- Middle of a robot's right foot. Datum: floor under the ankle, x outward, y back, z up.
- Ankle roll servo: axis z 46, horn face y −23.5, idler face y 23.5, M2.5 threads on 22 mm circles, horn boss 10 × 2 mm; the idler's centre screw has a 5.6 mm head that stands 0.9 mm proud of the idler face. It enters from above. When its outer end rolls down 20 degrees, the plug under its case comes in to x 16, z 17.
- Toe servo: flanges x ±15.5, M2.5 holes at y −37, z 18, 35 and 52.
- Heel: 4 mm hinge line at y 11, z 10; lugs 5 mm wide at x 9.2 and −19.2; its plate, top z 5, starts at y 6.5 and swings up 10 degrees, where this part stops it.
- Two heel springs, 13 mm across, at x ±8, y 40, topping out at z 26. A washer on a 4 mm spacer hangs on this part at y 51, z 29.
- The forefoot starts at y −28.6; a 1.5 mm sole goes underneath.
- Loads: 78 N up at the heel, y 55; 47 N up at the toes, y −83, through the toe servo; roll servo 6 N m.
- Two yearly.

Two servos, a hinge and a spring seat meet here, so I print it as one piece in resin. The plate is 3.5 mm thick, with a 4 mm upright at each end of the roll servo.

The front upright takes the horn's 6 N m. It is 37 mm wide with an 18 mm window, and bends at about 7 MPa there. Both uprights have a groove open at the top; the front one lets the boss in, the rear one the head of the idler's screw. Two 3 mm cheeks on the front hold the toe servo. Through them the toes' 47 N bends the front upright across its 4 mm with 47 × 57 = 2,700 N mm. At its foot, which is 50 mm wide, that is 2,700 × 6 / (50 × 4²) = about 20 MPa if neither the keels nor the roll servo help, roughly half of what a tough resin bears.

Each heel lug turns between a 3 mm rail and a 4 mm keel, so the pins are held on both sides. Their holes are reamed in line after printing. Behind y 6 the underside rises to let the heel swing, and stops it at 10 degrees.

At 78 N the springs push up with 78 × 44 / 29 = 118 N. Their seat, 29 mm wide and 4.5 mm thick beyond its gusset, sees about 9 MPa. A slotted tongue behind it carries the washer and lets the spacer swing.

CAD program (build123d, mm):

```python
"""Right midfoot: the left one, drawn with x outward as in the brief, then mirrored, so that in the result x runs inward."""

import math
from typing import NamedTuple
from build123d import *

ANKLE_ROLL_Z = 46
TOE_Y, TOE_Z = -52, 22
HEEL_Y, HEEL_Z, HEEL_SWING = 11, 10, 10  # hinge of the sprung heel
WALL = 3
FIT = 0.1  # each side, between a fork and the faces that it is screwed to
ROOM = 0.3  # each side, round a servo's raised covers
LEAD_IN = 0.5
SKIN = 0.8  # the thinnest resin that is left standing
PILOT_PLAY = 0.2  # each side of a horn's boss, and over it
CLEAR = {2: 2.2, 2.5: 2.7, 3: 3.2}
PAN_HEAD = {2: (4, 1.6), 2.5: (5, 2.1), 3: (5.6, 2.4)}  # ISO 7045: across, high
CROSS, SQUARE = (0, 90, 180, 270), (45, 135, 225, 315)  # screws of a horn, degrees
EIGHT = CROSS + SQUARE


class Servo(NamedTuple):
    """A Robotis Dynamixel: the output axis is z with the horn on +z, and the case reaches toward -y.

    Case, horn and hole patterns have their nominal sizes; covers, sockets and the horn's thickness are estimates.
    """

    name: str
    width: float
    length: float
    nose: float  # axis to the near end
    corner: float
    flange: float  # middle to the screw flanges
    cover: float  # middle to the raised covers
    cover_half: float
    cover_end: float
    horn: float  # middle to the faces of horn and idler
    horn_d: float
    circle: float
    ring: tuple
    horn_screw: float
    screw: float
    row_x: float
    rows: tuple
    end_x: float
    end_y: float
    socket_y: float
    grams: int
    stall: float  # N m at 12 V
    rpm: int
    amps: float
    boss: tuple = ()  # across and high: the hub that stands proud of the horn's face, round its sunk centre screw

    def pair(self, *rows):
        """The flange holes of these rows, both sides; "end" is the pair at the far end."""
        return [(s * self.end_x, self.end_y) if r == "end" else (s * self.row_x, self.rows[r]) for r in rows for s in (1, -1)]

    @property
    def holes(self):
        return self.pair(*range(len(self.rows)), "end")

    @property
    def tail(self):
        return self.length - self.nose

    @property
    def jaw(self):
        """Middle to the inner face of a fork on horn and idler."""
        return self.horn + FIT

    @property
    def grip(self):
        """Middle to the inner face of a cheek on the flanges."""
        return self.flange + FIT

    @property
    def boss_room(self):
        """Width and depth of the groove that takes the horn's boss."""
        return self.boss[0] + 2 * PILOT_PLAY, self.boss[1] + PILOT_PLAY


MX28 = Servo("MX-28", width=35.6, length=50.6, nose=11.5, corner=6, flange=15.5, cover=17.75, cover_half=11.5, cover_end=-33, horn=21, horn_d=22,
             circle=16, ring=EIGHT, horn_screw=2, screw=2.5, row_x=15, rows=(4, -13, -30), end_x=8.5, end_y=-36.3, socket_y=-24,
             grams=72, stall=2.5, rpm=55, amps=1.4, boss=(8, 2))  # Robotis HN07-N101 horn
MX64 = Servo("MX-64", width=40.2, length=61.1, nose=13, corner=6, flange=17, cover=20.5, cover_half=13.5, cover_end=-42, horn=23.5, horn_d=28,
             circle=22, ring=EIGHT, horn_screw=2.5, screw=2.5, row_x=17.3, rows=(4, -18, -40), end_x=11, end_y=-45.3, socket_y=-30,
             grams=126, stall=6, rpm=63, amps=4.1, boss=(10, 2))  # Robotis HN05-N102 horn
ARM_CENTRE_HOLE = 8.2
PAD = 1.5
SOLE_TOP = 5
UPRIGHT = 4
SPOT_FACE = 0.5
SEAM = 1
KEEL_T, KEEL_TOP = 4, 20
MIDFOOT_FRONT, MIDFOOT_REAR, MIDFOOT_IN, MIDFOOT_OUT = -MX64.jaw - UPRIGHT, 6, -26, 72
MIDFOOT_RIB, MIDFOOT_RIB_H = ((25, -20), (49, -13), (33, 4), (25, 4)), 3
RAIL_OUT, RAIL_IN, RAIL_TOP, RAIL_PEAK, TOE_CHEEK_Z = 15, -25, 14, 38, (13.5, 57)  # the outer rail stands inboard of all that the plug under the roll servo sweeps
FOOT_CORNER = 8
HEEL_LUG = 5
HEEL_LUG_R = 5
HEEL_PLAY = 0.3
HEEL_HOLE = 4
REST_Y = 51
REST_BOSS_D = 9
REST_SPACER = (2.7, 4, 18)
HEEL_BED_TOP = 8
SPRING_X = 8
SPRING_Y = 40
SPRING_D = 13
SPRING_FITTED = 18
SPIGOT_D, SPIGOT_H, SPRING_SEAT, SPRING_GUSSET = 9, 2.5, 5, (5, 7)
POCKET_CORNER = 2
UPRIGHT_WINDOW = (0, 22.5, 18, 13)
MIDFOOT_WINDOW = (-5, -11, 13, 20)
X, Y, Z = Vector(1, 0, 0), Vector(0, 1, 0), Vector(0, 0, 1)
UP = (Align.CENTER, Align.CENTER, Align.MIN)
DOWN = (Align.CENTER, Align.CENTER, Align.MAX)
CUT = Mode.SUBTRACT


def pose(at, horn, tail):
    """Where a servo lies: its middle on the output axis, the way its horn looks, the way its case reaches."""
    return Plane(at, x_dir=horn.cross(tail), z_dir=horn).location


def seat(at, out, corners=None):
    """Where a screw's head bears; z points out of the work, x toward the corners of its nut."""
    return Plane(at, x_dir=corners or (Y if abs(out.X) > 0.9 else X), z_dir=out).location


def facing(side):
    """Turns +z toward a servo's horn (1) or idler (-1)."""
    return Rot(0, 0 if side > 0 else 180, 0)


def ring(servo, angles):
    return [(servo.circle / 2 * math.cos(math.radians(a)), servo.circle / 2 * math.sin(math.radians(a))) for a in angles]


def flange_seats(servo, place, side, grip, holes):
    return [place * Pos(x, y, side * (servo.flange + grip)) * facing(side) for x, y in holes]


TOE_SERVO = pose((0, TOE_Y, TOE_Z), X, Z)
PIN_GRIP = WALL + 2 * HEEL_PLAY + HEEL_LUG + KEEL_T
RAILS = {1: RAIL_OUT, -1: RAIL_IN}
HEEL_LUGS = [x - i * (WALL + HEEL_PLAY + HEEL_LUG / 2) for i, x in RAILS.items()]


def front(y):
    """A sketch plane across y: x to the right, z up. Extrusions go toward -y."""
    return Plane.XZ.offset(-y)


def side_at(x):
    """A sketch plane across x: y to the right, z up. Extrusions go toward +x."""
    return Plane.YZ.offset(x)


def outline(*corners):
    """A face through these corners, looking along +z."""
    face = Face(Wire.make_polygon(corners))
    return face if face.normal_at().Z > 0 else Face(Wire.make_polygon(corners[::-1]))


def lug(radius, *corners, centre=(0, 0)):
    """A face with a round end about the centre, joined by tangents to the corners, which run anticlockwise."""
    centre, corners = Vector(centre), [Vector(c) for c in corners]
    way = lambda p, hand: math.atan2(p.Y - centre.Y, p.X - centre.X) + hand * math.acos(radius / (p - centre).length)
    start = way(corners[-1], 1)
    span = (way(corners[0], -1) - start) % math.tau
    arc = [centre + Vector(math.cos(start + k * span / 2), math.sin(start + k * span / 2)) * radius for k in range(3)]
    path = [arc[2], *corners, arc[0]]
    return Face(Wire([Edge.make_three_point_arc(*arc), *(Edge.make_line(a, b) for a, b in zip(path, path[1:]))]))


def slab(x0, x1, y0, y1, z0, z1, mode=Mode.ADD):
    with Locations(((x0 + x1) / 2, (y0 + y1) / 2, (z0 + z1) / 2)):
        Box(abs(x1 - x0), abs(y1 - y0), abs(z1 - z0), mode=mode)


def bores(seats, d, depth):
    with Locations(*seats):
        Cylinder(d / 2, depth, align=DOWN, mode=CUT)


def pocket(plane, window, depth):
    """A pocket with round corners, cut along the plane's normal."""
    with BuildSketch(plane) as shape:
        with Locations(window[:2]):
            RectangleRounded(*window[2:], min(POCKET_CORNER, min(window[2:]) / 3))
    extrude(shape.sketch, depth, dir=plane.z_dir, mode=CUT)


def counterbores(seats, screw, height):
    with Locations(*seats):
        Cylinder(PAN_HEAD[screw][0] / 2 + ROOM, height, align=UP, mode=CUT)


def horn_cheek(shape, servo, thick, mouth, hub_d=0, hub=0, sink=0, groove=None):
    """A fork's cheek on z = 0: lead-in round its inner face, the horn's screw ring, and a groove that guides the horn's boss in from the angle mouth."""
    with BuildPart() as cheek:
        extrude(shape, thick)
        chamfer(cheek.faces().sort_by(Axis.Z)[0].edges(), LEAD_IN)
        if hub:
            Cylinder(hub_d / 2, thick + hub, align=UP)
            chamfer(cheek.faces().sort_by(Axis.Z)[-1].edges(), LEAD_IN)
        with BuildSketch():
            with Locations(*ring(servo, servo.ring)):
                Circle(CLEAR[servo.horn_screw] / 2)
        extrude(amount=thick, mode=CUT)
        if sink:
            counterbores([Pos(x, y, thick - sink) for x, y in ring(servo, servo.ring)], servo.horn_screw, sink)
        if mouth is None:
            Cylinder(ARM_CENTRE_HOLE / 2, thick, align=UP, mode=CUT)
        else:
            (width, depth), beside, hole = groove or servo.boss_room, ring(servo, SQUARE)[0][0], CLEAR[servo.horn_screw]
            with BuildSketch(Plane.XY.rotated((0, 0, mouth))):
                with Locations((servo.horn_d / 2, 0)):
                    SlotCenterToCenter(servo.horn_d, width)
                if beside - (hole + width) / 2 < SKIN:  # the two holes beside the groove open into it
                    with Locations((beside, 0)):
                        Rectangle(hole, 2 * beside)
            extrude(amount=depth, mode=CUT)
    return cheek.part


MIDFOOT = ((MIDFOOT_IN, MIDFOOT_FRONT), (MIDFOOT_OUT, MIDFOOT_FRONT), (MIDFOOT_OUT, MIDFOOT_REAR), (MIDFOOT_IN, MIDFOOT_REAR))
SPRINGS = [(s * SPRING_X, SPRING_Y) for s in (1, -1)]
TOE_HOLES = [(x, y) for x, y in MX28.pair(0, 1, 2) if (TOE_SERVO * Pos(x, y)).position.Y > TOE_Y]


def sole(corners):
    """A sole's outline, its free corners rounded."""
    with BuildSketch() as shape:
        add(outline(*corners))
        free = [v for v in shape.vertices() if not MIDFOOT_FRONT - 2 * SEAM < v.Y < MIDFOOT_REAR + SEAM]
        if free:
            fillet(free, FOOT_CORNER)
    return shape.sketch


def heel_top(y):
    """The height of the heel's top face at the end of its swing."""
    swing = math.radians(HEEL_SWING)
    return HEEL_Z - (HEEL_Z - SOLE_TOP) / math.cos(swing) + (y - HEEL_Y) * math.tan(swing)


def make_left_midfoot():
    """The sole under the ankle, with uprights on the roll servo and cheeks for the toe servo. Each lug of the heel turns between a rail and a keel."""
    back, half, spring_top, clear = MX64.jaw + UPRIGHT, MX28.grip + WALL, HEEL_BED_TOP + SPRING_FITTED, HEEL_Y + HEEL_LUG_R
    front_shape = outline((-half, PAD - ANKLE_ROLL_Z), (half, PAD - ANKLE_ROLL_Z), (half, WALL), (-half, WALL))
    rear_shape = lug(MX64.horn_d / 2, *[(-x, z - ANKLE_ROLL_Z) for x, z in ((RAIL_OUT, RAIL_TOP), (RAIL_OUT, heel_top(back)), (RAIL_IN, heel_top(back)), (RAIL_IN, RAIL_TOP))])
    underside = (MIDFOOT_FRONT, SOLE_TOP), (MIDFOOT_REAR - SEAM, SOLE_TOP), (MIDFOOT_REAR - SEAM, heel_top(clear)), (clear, heel_top(clear)), (back, heel_top(back))
    with BuildPart() as foot:
        extrude(Pos(0, 0, PAD) * sole(MIDFOOT), SOLE_TOP - PAD)
        add(Pos(0, 0, ANKLE_ROLL_Z) * front(-MX64.jaw).location * horn_cheek(front_shape, MX64, UPRIGHT, 90, sink=SPOT_FACE))
        add(Pos(0, 0, ANKLE_ROLL_Z) * Rot(0, 0, 180) * front(-MX64.jaw).location * horn_cheek(rear_shape, MX64, UPRIGHT, 90, sink=SPOT_FACE))
        slab(RAIL_IN, 0, MX64.jaw + LEAD_IN, back, RAIL_TOP, ANKLE_ROLL_Z - MX64.horn_d / 2)
        slab(RAIL_IN, -RAIL_IN, MIDFOOT_FRONT, -MX64.jaw, PAD, RAIL_TOP)
        pocket(front(-MX64.jaw), UPRIGHT_WINDOW, UPRIGHT)
        pocket(Plane.XY.offset(PAD), MIDFOOT_WINDOW, SOLE_TOP - PAD)
        for (s, x), peak, lug_x in zip(RAILS.items(), (RAIL_TOP, RAIL_PEAK), HEEL_LUGS):
            with BuildSketch(side_at(x)):
                add(outline(*underside, (back, peak), (MX64.jaw - UPRIGHT, peak), (0, RAIL_TOP), (MIDFOOT_FRONT, RAIL_TOP)))
            extrude(amount=-s * WALL)
            with BuildSketch(side_at(x - s * PIN_GRIP)):  # a keel from upright to upright carries the heel's load
                add(outline(*underside, (back, KEEL_TOP), (MIDFOOT_FRONT + SEAM, KEEL_TOP), (MIDFOOT_FRONT, RAIL_TOP)))
            extrude(amount=s * KEEL_T)
            slab(lug_x - HEEL_LUG / 2 - HEEL_PLAY, lug_x + HEEL_LUG / 2 + HEEL_PLAY, HEEL_Y, back, SOLE_TOP, heel_top(back) + HEEL_BED_TOP - SOLE_TOP + SEAM, CUT)
            bores([seat((x, HEEL_Y, HEEL_Z), s * X)], HEEL_HOLE, PIN_GRIP)
            slab(s * MX28.grip, s * half, TOE_Y + MX28.cover_half + ROOM, MIDFOOT_FRONT + WALL, *TOE_CHEEK_Z)
            bores(flange_seats(MX28, TOE_SERVO, s, FIT + WALL, TOE_HOLES), CLEAR[2.5], WALL)
        with BuildSketch(Plane.XY.offset(SOLE_TOP)) as rib:
            add(outline((RAIL_OUT - WALL, MIDFOOT_RIB[0][1]), *MIDFOOT_RIB, (RAIL_OUT - WALL, MIDFOOT_RIB[-1][1])))
            with BuildSketch(mode=Mode.PRIVATE) as hollow:
                add(outline(*MIDFOOT_RIB))
                offset(amount=-WALL, kind=Kind.INTERSECTION)
            add(hollow.sketch, mode=CUT)
        extrude(amount=MIDFOOT_RIB_H)
        with BuildSketch(Plane.YZ):  # seat of the heel springs
            end = SPRING_Y + SPRING_D / 2 + LEAD_IN
            add(outline((back, spring_top - SPRING_GUSSET[1]), (back + SPRING_GUSSET[0], spring_top), (end, spring_top), (end, spring_top + WALL), (back, spring_top + SPRING_SEAT)))
        extrude(amount=SPRING_X + SPRING_D / 2, both=True)
        with BuildSketch(Plane.XY.offset(spring_top)):  # the tongue that the rest stop hangs on; its slot lets the spacer swing with the heel
            add(lug(REST_BOSS_D / 2, (-SPRING_X, end), (SPRING_X, end), centre=(0, REST_Y)))
        extrude(amount=WALL)
        with BuildSketch(Plane.XY.offset(spring_top)):
            with Locations((0, REST_Y - WALL / 2)):
                SlotCenterToCenter(WALL, REST_SPACER[1] + 2 * PILOT_PLAY, rotation=90)
        extrude(amount=SPRING_SEAT, mode=CUT)
        with Locations(*[(x, y, spring_top) for x, y in SPRINGS]):
            Cone(SPIGOT_D / 2 - LEAD_IN, SPIGOT_D / 2, SPIGOT_H, align=DOWN)
    return foot.part


left = make_left_midfoot()

with BuildPart() as right:
    add(mirror(left, about=Plane.YZ, mode=Mode.PRIVATE))

result = right.part
```
